Please design a 140 g flying car's upper body; 100,000 a year. Origin: car centre on the floor, nose to −y, mm.

- Lower shell: an H, joint at z 25.5, beams to x ±79.4 in front, ±87.8 behind.
- Rotor shafts: x ±69.5, y −70 and 76. Steady each drive's 5.2 finned tube between z 49.8 and 53.
- Motors: 8 across, 9.75 inboard of the shafts, leads to z 57; they need air. Blades pass at z 62.
- Canopy: oval 39 × 127 at z 38, centred on y 4.5, screws at y −45 and 56.
- Rear axle: 2 across, y 70, z 25.5; its wheels' hubs begin at x ±89.
- Four lamps in the joint: 18.4 × 5.6, at x ±43.7, in the front beam's leading edge and the rear beam's trailing edge.
- Screws from below: (±47, −70), (±47, 76) with seats at z 32.6; (±18.3, −42), (±21, 36) at 29.5.
- Front wheel brackets, 9.7 wide, leave the beams' ends below z 36; inner faces x ±78.3 push 9 N inward on landing.

Lift is scarce, so the shell is a thin skin: ABS, injection moulded with 0.9 mm walls. ABS is stiff and takes paint well.

Each motor and shaft gets a six-sided tower, its top at z 59.3, which leaves about 3 mm under the blades. The tower steps down round the shaft. Under the step hangs a collar with a 5.1 mm bore, so the 5.2 mm fins crush in and the tube can't shake. A 0.6 mm lead-in finds them as the shells close.

Four slots in each tower and four vents in the beam beside it let air past the motor. They are all open upward, so the cavity forms them without slides.

Bosses with 1.1 mm pilots take the screws from below. Two ribs under the roof stand behind each wheel bracket and take its inward push; a 0.8 mm bevel leads them in. The oval recess has an opening, which leaves a ledge for the canopy. Each rear beam ends in half an axle bearing.

The model, in build123d:

```python
"""Upper shell."""

import functools
import math
from bisect import bisect
from itertools import accumulate
from build123d import *

WHEEL_X, FRONT_Y, REAR_Y = 95, -70, 70
TYRE_D = 51
SEAM = TYRE_D / 2  # the shells part at the height of the axles
ROTOR_X, ROTOR_Y, HUB_Z = 69.5, (FRONT_Y, 76), 72.5
STEER_ARM = 8
WALL = 0.75
TOP_WALL = 0.9
DRAFT = 1
SLIM_DRAFT = 0.6
HEAD_D = 2.7
PILOT = 1.1
CLEAR = 1.55
BOSS_D = 3
FRONT_WING = [(15, -90.3, -48.5, -67, 15.4, 10.6), (31, -88.4, -49, -67, 15.3, 10.6), (53, -85.4, -51, -67, 14.3, 10.4), (82, -80, -54, -67, 12.9, 10.2)]
REAR_WING = [(10.5, 61, 92.5, 73.5, 14.2, 10.4), (27.5, 60.6, 93.3, 73, 14.3, 10.4), (34, 60.4, 93.8, 72.5, 16.8, 10.4), (45, 60.5, 93.3, 72.5, 16.1, 10.4), (62, 61.2, 92, 73, 15, 10.3), (90, 63.7, 89.5, 74, 13, 10)]
FRONT_TIP, REAR_TIP, TIP_R, WING_ROOT, ROOT_BLEND = 79.4, 87.8, 1, 10, 1
FRONT_FULL, REAR_FULL, FUSELAGE_FULL = (3.1, 2.7, 2.7), (3.2, 2.3, 2.7), (3.5, 3.5, 3.5)  # front, back and underside: 2 is an ellipse, more is fuller
BELLY = 14.5
FUSELAGE = [(-90, 22.6, 7.6, 7.4), (-78, 23.2, 11, 9), (-66, 23.5, 13.8, 11), (-48, 23.4, 15, 11), (-20, 23.7, 15, 11), (10, 25.4, 15, 11), (39, 27.3, 14.9, 11), (56, 27.6, 14.5, 11), (72, 24.5, 14, 11), (93, 20, 12.5, 10)]
NOSE, TAIL = 12, 11
CANOPY_Y = 4.5
CANOPY_L = 127
CANOPY_W = 39
CANOPY_Z = 38
CANOPY_LEDGE = 1.4
CANOPY_SCREWS = [(0, -45), (0, 56)]
TOWER_PLAN, TOWER_CORNER = [(51.2, 3.9), (60.3, 9), (75.1, 4.3)], 3  # a tower's six corners: x, and distance ahead of and behind its rotor
TOWER_FOOT, TOWER_TOP, TOWER_STEP, TOWER_DRAFT, TOWER_BLEND, TOWER_WELL_D = 35, 59.3, 53.3, 1.8, 1, 5.7
COLLAR_D, COLLAR_Z, COLLAR_LEAD = 5.1, 49.8, 0.6  # a collar under the tower's step holds the top of the rotor drive
TOWER_SLOT_X, TOWER_SLOT_Z, TOWER_SLOT_IN, SLOT_W = (57.6, 63.7), 45.7, (4.3, 4.7), 2.1
VENT_PITCH, VENT_COUNT = 3.85, 4
VENTS = [(57, 30.3, -78.9), (60.7, 34, 66.6)]  # front and rear beam: first x, sill, inner end
LAMP_X = 43.7
LENS_L = 18.4
LENS_H = 5.6
LENS_SUNK = 1.45
CARRIER_Z = 31.8
CARRIER_T = 0.8
CARRIER_TOP = CARRIER_Z + CARRIER_T
TAIL_SCREW = 22.5
HUB_L = 11
HUB_FOOT = HUB_Z - HUB_L
ROTORS = {"front left": (-1, ROTOR_Y[0], 1, -54.5), "front right": (1, ROTOR_Y[0], -1, 53.5), "rear left": (-1, ROTOR_Y[1], -1, 48), "rear right": (1, ROTOR_Y[1], 1, -51)}
RIM_HUB = (-6, 3.5)
AXLE_D = 2
REAR_HUB_GAP = 0.7  # the gearbox locates the axle, and the warm shells grow toward its wheels
PIN_PLAY = 0.2
BRACKET_Z = 34.6
BRACKET_T = 1.2
BRACKET_W = 9.7
BRACKET_FOOT = (22.2, 23.6)
BRACKET_FLANGE = (78.2, 80.8)
BUTTRESS_X, BUTTRESS_Z, BUTTRESS_LEAD = (74.5, BRACKET_FLANGE[0] + 0.05), 33.4, 0.8  # two ribs of the upper shell back its flanges against the wheel's load
FLANGE_GAP = 6.6
ARM_ROOT_R = 5.8
ROD_Y = FRONT_Y + STEER_ARM
BODY_SCREWS, BODY_SCREW_Z = [(side * x, y) for x, y in ((18.3, -42), (21, 36)) for side in (-1, 1)], 28.5
WING_SCREWS = [(side * (ROTOR_X - TAIL_SCREW), y) for side, y, _, _ in ROTORS.values()]
CUT = Mode.SUBTRACT
ALONG_X = Rot(0, 90, 0)


def lean(height, draft=DRAFT):
    return abs(height) * math.tan(math.radians(draft))


def peg(places, d, free, root, mode=Mode.ADD, draft=DRAFT, lead=0):
    """Round bosses or cored holes along z: d across at height free, and wider toward root. lead chamfers a boss's free end or a hole's mouth."""
    way, r0, r1 = math.copysign(1, root - free), d / 2, d / 2 + lean(root - free, draft)
    start = [(r0 - lead, free), (r0, free + way * lead)] if lead and mode == Mode.ADD else [(r0, free)]
    end = [(r1, root - way * lead), (r1 + lead, root)] if lead and mode == CUT else [(r1, root)]
    turned([(0, free), *start, *end, (0, root)], places, mode)


def turned(outline, places=((0, 0),), mode=Mode.ADD):
    """Bodies of revolution about upright axes, from an outline of (radius, z)."""
    body = Solid.revolve(Face(Wire.make_polygon([(r, 0, z) for r, z in outline])), 360, Axis.Z)
    add([body.moved(p if isinstance(p, Location) else Pos(p[0], p[1], 0)) for p in places], mode=mode)


def drafted(sketch, root, free, mode=Mode.ADD, draft=DRAFT):
    """Extrudes a sketch from height root to height free, narrowing on the way."""
    faces = [face.moved(Pos(0, 0, root)) for face in sketch.faces()]
    extrude([face if face.normal_at().Z * (free - root) > 0 else -face for face in faces], amount=abs(free - root), taper=draft, mode=mode)


def block(xs, ys, free, root, mode=Mode.ADD, draft=DRAFT, r=0):
    """A rib, pad or pocket that spans xs and ys at height free, and is wider toward root."""
    more = lean(root - free, draft)
    size = (abs(xs[1] - xs[0]) + 2 * more, abs(ys[1] - ys[0]) + 2 * more)
    with BuildSketch() as plan, Locations((sum(xs) / 2, sum(ys) / 2)):
        RectangleRounded(*size, r + more) if r else Rectangle(*size)
    drafted(plan.sketch, root, free, mode, draft)


def about(middle, size):
    return middle - size / 2, middle + size / 2


def section(x, y0, y1, crest, high, deep, full, slope, way):
    """The outline across X at x: y0 to y1 wide at the seam, highest and deepest at crest. Both halves lean in from the seam by slope, the draft.
    It is in one piece over the seam (way 1) or under it (-1)."""
    fine, points = [], []
    for k in range(401):
        t = (k / 200 - way / 2) * math.pi
        c, s = round(math.cos(t), 9), round(math.sin(t), 9)
        half, tall, power = (y1 - crest if c > 0 else crest - y0), (high if s > 0 else -deep), 2 / full[2 if s <= 0 else c > 0]
        rise = abs(s) ** power
        fine.append((x, crest + (half - min(slope * abs(tall), 0.3 * half) * rise) * math.copysign(abs(c) ** power, c), tall * rise))
    for quarter in (fine[k:k + 101] for k in range(0, 400, 100)):
        run = [0, *accumulate(map(math.dist, quarter, quarter[1:]))]
        for s in (run[-1] * k / 9 for k in range(9)):
            i = bisect(run, s) - 1
            points.append(tuple(a + (b - a) * (s - run[i]) / (run[i + 1] - run[i]) for a, b in zip(quarter[i], quarter[i + 1])))
    return Wire([Edge.make_spline(points, periodic=True, parameters=list(range(37)))])


def between(rows, places, knots=None):
    """Rows at the given places, on curves that pass through the given rows and never overshoot them."""
    knots = knots or [row[0] for row in rows]
    rates = [[(v - u) / (q - p) for u, v in zip(a, b)] for a, b, p, q in zip(rows, rows[1:], knots, knots[1:])]
    slopes = [rates[0], *([2 * p * q / (p + q) if p * q > 0 else 0 for p, q in zip(a, b)] for a, b in zip(rates, rates[1:])), rates[-1]]
    out = []
    for s in places:
        k = min(max(bisect(knots, s) - 1, 0), len(rows) - 2)
        h = knots[k + 1] - knots[k]
        t = (s - knots[k]) / h
        out.append([(1 + 2 * t) * (1 - t) ** 2 * a + t * (1 - t) ** 2 * h * p + t * t * (3 - 2 * t) * b + t * t * (t - 1) * h * q for a, b, p, q in zip(rows[k], rows[k + 1], slopes[k], slopes[k + 1])])
    return out


def hull(rows, full, wall, domes, count, way=1):
    """A smooth solid along X through rows (x, y0, y1, crest, height, depth), less a wall all round. domes: the lengths over which its ends close."""
    near = lambda rows: [(rows[max(k - 1, 0)], rows[min(k + 1, len(rows) - 1)]) for k in range(len(rows))]
    thick = lambda a, b, i: wall * math.hypot(1, (b[i] - a[i]) / (b[0] - a[0]))
    rows = [(r[0], r[1] + thick(a, b, 1), r[2] - thick(a, b, 2), r[3], r[4] - thick(a, b, 4), r[5] - thick(a, b, 5)) for r, (a, b) in zip(rows, near(rows))]
    full = [n + (n - 2) * wall / (SEAM - BELLY) for n in full]  # a fuller inside keeps the wall even round the shoulders
    first, last = rows[0][0] + domes[0], rows[-1][0] - domes[1]
    dome = lambda x, way, length: [(x + way * (length - 1.15 * wall) * math.cos(t), math.sin(t)) for t in map(math.radians, range(7, 88, 4)) if length]
    spots = dome(first, -1, domes[0]) + [(first + (last - first) * k / 40, 1) for k in range(41 if last > first else 1)] + dome(last, 1, domes[1])[::-1]
    rows = [(x, crest + (y0 - crest) * f, crest + (y1 - crest) * f, crest, high * f, deep * f) for (x, f), (_, y0, y1, crest, high, deep) in zip(spots, between(rows, [x for x, _ in spots]))]
    knots = [0, *accumulate(math.hypot(b[0] - a[0], 1.5 * (b[1] - a[1])) for a, b in zip(rows, rows[1:]))]
    rows = between(rows, [knots[-1] * k / (count - 1) for k in range(count)], knots)
    steep = [min(math.hypot(1, (b[1] - a[1]) / (b[0] - a[0])), 4) for a, b in near(rows)]
    return Solid.make_loft([section(*r, full, lean(s, 1.5), way) for r, s in zip(rows, steep)])


def tower(y, wall):
    """The right-hand tower over a motor and its rotor shaft, six-sided, and stepped down round the shaft."""
    with BuildSketch() as plan:
        Polygon(*[(x, y - off) for x, off in TOWER_PLAN], *[(x, y + off) for x, off in TOWER_PLAN[::-1]], align=None)
        fillet(plan.vertices(), TOWER_CORNER)
        if wall:
            offset(amount=-wall)
    with BuildPart() as pod:
        drafted(plan.sketch, TOWER_FOOT - wall, TOWER_TOP - wall, draft=TOWER_DRAFT)
        if not wall:
            fillet(pod.edges().group_by(Axis.Z)[-1], TIP_R)
        block((ROTOR_X - 1 - wall, FRONT_TIP), about(y, 20), TOWER_STEP - wall, HUB_FOOT, CUT)
        peg([(ROTOR_X, y)], TOWER_WELL_D + 2 * wall, TOWER_STEP - wall, HUB_FOOT, CUT)
    return pod.part


def wing(rows, tip, full, y, way, wall):
    """The right half of a beam, with its tower."""
    with BuildPart() as lobe:
        add(hull(rows, full, wall, (WING_ROOT, 0), 34, way).moved(Pos(0, 0, SEAM)))
        split(bisect_by=Plane((tip - wall, 0, SEAM), z_dir=(1, 0, way * lean(1))), keep=Keep.BOTTOM)
        if not wall:
            fillet(lobe.faces().sort_by(Axis.X)[-1].edges(), TIP_R)
        if way > 0:
            add(tower(y, wall))
        if way > 0 and not wall:
            fillet(lobe.edges(Select.NEW), TOWER_BLEND)
    return lobe.part


@functools.cache
def fuselage(way, wall=0):
    return hull([(y, -half, half, 0, high, deep) for y, half, high, deep in FUSELAGE], FUSELAGE_FULL, wall, (NOSE, TAIL), 56, way).moved(Pos(0, 0, SEAM) * Rot(0, 0, 90))


@functools.cache
def skin(way, wall=0):
    """The H-shaped body over the seam (way 1) or under it (-1), less a wall all round."""
    right = [wing(FRONT_WING, FRONT_TIP, FRONT_FULL, ROTOR_Y[0], way, wall), wing(REAR_WING, REAR_TIP, REAR_FULL, ROTOR_Y[1], way, wall)]
    with BuildPart() as body:
        add(fuselage(way, wall))
        add(right + [half.mirror(Plane.YZ) for half in right])
        fillet(body.edges(Select.NEW), ROOT_BLEND + wall)
        split(bisect_by=Plane.XY.offset(SEAM), keep=Keep.TOP if way > 0 else Keep.BOTTOM)
    return body.part


def shelled(outer, inner):
    """The wall between a body and the room in it, which stand on one plane."""
    rims = [body.faces().filter_by(Plane.XY).sort_by(SortBy.AREA)[-1] for body in (outer, inner)]
    faces = [face for body in (outer, inner) for face in body.faces() if face not in rims]
    return Solid(Shell([*faces, Face(rims[0].outer_wire(), [rims[1].outer_wire()])]))


def oval(more):
    """The canopy's outline on its seat, and so much more all round."""
    with BuildSketch() as plan, Locations((0, CANOPY_Y)):
        Ellipse(CANOPY_W / 2 + more, CANOPY_L / 2 + 1.15 * more)
    return plan.sketch


def on_edge(rows, x, way):
    """A frame on the seam of a right wing at x, on its leading (way -1) or trailing edge (1): z points out and y up."""
    a, b, c = (row[1 if way < 0 else 2] for row in between(rows, (x - 1, x, x + 1)))
    return Plane((x, b, SEAM), x_dir=Vector(2, c - a, 0) * -way, z_dir=Vector(a - c, 2, 0) * way)


def both_sides(plane):
    """The places of a frame on the left and on the right."""
    flip = lambda v: Vector(-v.X, v.Y, v.Z)
    return [Plane(flip(plane.origin), x_dir=-flip(plane.x_dir), z_dir=flip(plane.z_dir)).location, plane.location]


LAMPS = both_sides(on_edge(FRONT_WING, LAMP_X, -1)) + both_sides(on_edge(REAR_WING, LAMP_X, 1))
SIDES = [Location(), Location((0, 0, 0), (0, 0, 180))]


def slot(x, ys, sill, top):
    """A vent with round ends, as the cavity's steel forms it."""
    with BuildPart() as blade:
        block(about(x, SLOT_W), sorted(ys), sill, top, r=SLOT_W / 2 - 0.05, draft=SLIM_DRAFT)
        fillet(blade.edges().group_by(Axis.Z)[0 if top > sill else -1], SLOT_W / 2 - 0.15)
    return blade.part


def vents(rows, top):
    return [slot(side * (x + k * VENT_PITCH), (inner - 11, inner), sill, top) for x, sill, inner in rows for k in range(VENT_COUNT) for side in (-1, 1)]


@functools.cache
def upper_windows():
    """What the upper shell's cavity forms: vents and tower slots."""
    with BuildPart() as cuts:
        add(vents(VENTS, TOWER_SLOT_Z - 2))
        add([slot(side * x, (y + way * inner, y + way * 11), TOWER_SLOT_Z, HUB_FOOT) for x, inner in zip(TOWER_SLOT_X, TOWER_SLOT_IN) for side, y, _, _ in ROTORS.values() for way in (-1, 1)])
    return cuts.part


@functools.cache
def seam_notches(way):
    """What a shell's core forms in its rim (way 1: upper shell): lamp openings, and the gaps for the steering."""
    with BuildPart() as cuts:
        with BuildSketch(*LAMPS):
            SlotOverall(LENS_L + 0.2, LENS_H + 0.2)
        extrude(amount=LENS_SUNK - 0.1, both=True)
        split(bisect_by=Plane.XY.offset(SEAM), keep=Keep.TOP if way > 0 else Keep.BOTTOM)
        for side in (-1, 1):
            across = (side * (FRONT_TIP - 2.5), side * (FRONT_TIP + 0.5))
            if way > 0:
                block(across, about(FRONT_Y, BRACKET_W + 0.3), BRACKET_Z + BRACKET_T + 0.1, SEAM)
            else:
                block(across, (FRONT_Y - ARM_ROOT_R, ROD_Y + 2.6), BRACKET_FOOT[0], SEAM)  # the steering arms meet the wall under it at full lock
    return cuts.part


def axle_bearings(way):
    """Both shells end in half a bearing for the rear axle."""
    ends = [Pos(0, REAR_Y, SEAM) * side * ALONG_X for side in SIDES]
    with BuildPart() as bosses:
        peg(ends, AXLE_D + 2.4, WHEEL_X + RIM_HUB[0] - REAR_HUB_GAP, REAR_TIP - WALL / 2, draft=0)
        split(bisect_by=Plane.XY.offset(SEAM), keep=Keep.TOP if way > 0 else Keep.BOTTOM)
    add(bosses.part)
    peg(ends, AXLE_D + PIN_PLAY, REAR_TIP - 2, WHEEL_X, CUT, 0)


@functools.cache
def deck(wall=0):
    """The upper half of the body with the recess for the canopy, less a wall all round."""
    with BuildPart() as body:
        add(skin(1, wall))
        extrude(oval(0.15 + wall).moved(Pos(0, 0, CANOPY_Z - wall)), amount=6, mode=CUT)
    return body.part


@functools.cache
def buttress():
    """A rib under the front beam's roof. Its bevel leads it in behind a flange of the kingpin bracket as the shells close."""
    with BuildPart() as rib:
        block(BUTTRESS_X, about(0, TOP_WALL), BUTTRESS_Z, TOWER_SLOT_Z, draft=SLIM_DRAFT)
        chamfer(rib.edges().group_by(Axis.Z)[0].sort_by(Axis.X)[-1], BUTTRESS_LEAD)
    return rib.part


with BuildPart() as bosses:
    for places, foot in ((WING_SCREWS, CARRIER_TOP), (BODY_SCREWS, BODY_SCREW_Z + 1)):
        peg(places, BOSS_D - 0.2, foot, TOWER_SLOT_Z, draft=SLIM_DRAFT, lead=0.2)
        peg(places, PILOT, TOWER_SLOT_Z, foot, CUT, 0, 0.15)
    add([buttress().moved(Pos(0, y, 0) * side) for y in about(FRONT_Y, FLANGE_GAP + 2 * WALL) for side in SIDES])
    add(deck(TOP_WALL / 2), mode=Mode.INTERSECT)
with BuildSketch() as hatch:  # the opening under the canopy
    add(oval(-CANOPY_LEDGE))
    with Locations(*CANOPY_SCREWS):
        Rectangle(CANOPY_W, HEAD_D + 2, mode=CUT)
    with Locations(*CANOPY_SCREWS):
        Circle(CLEAR / 2)
with BuildPart() as shell:
    add(shelled(deck(), deck(TOP_WALL)))
    axle_bearings(1)
    drafted(hatch.sketch, CANOPY_Z + 1, CANOPY_Z - TOP_WALL - 0.3, CUT, 0)
    shafts = [(side * ROTOR_X, y) for side, y, _, _ in ROTORS.values()]
    peg(shafts, COLLAR_D + 2 * TOP_WALL + 0.2, COLLAR_Z, TOWER_STEP - TOP_WALL / 2)
    peg(shafts, COLLAR_D, TOWER_STEP + 0.5, COLLAR_Z, CUT, 0, COLLAR_LEAD)
    add([upper_windows(), seam_notches(1)], mode=CUT)
    add(bosses.part)

result = shell.part
```
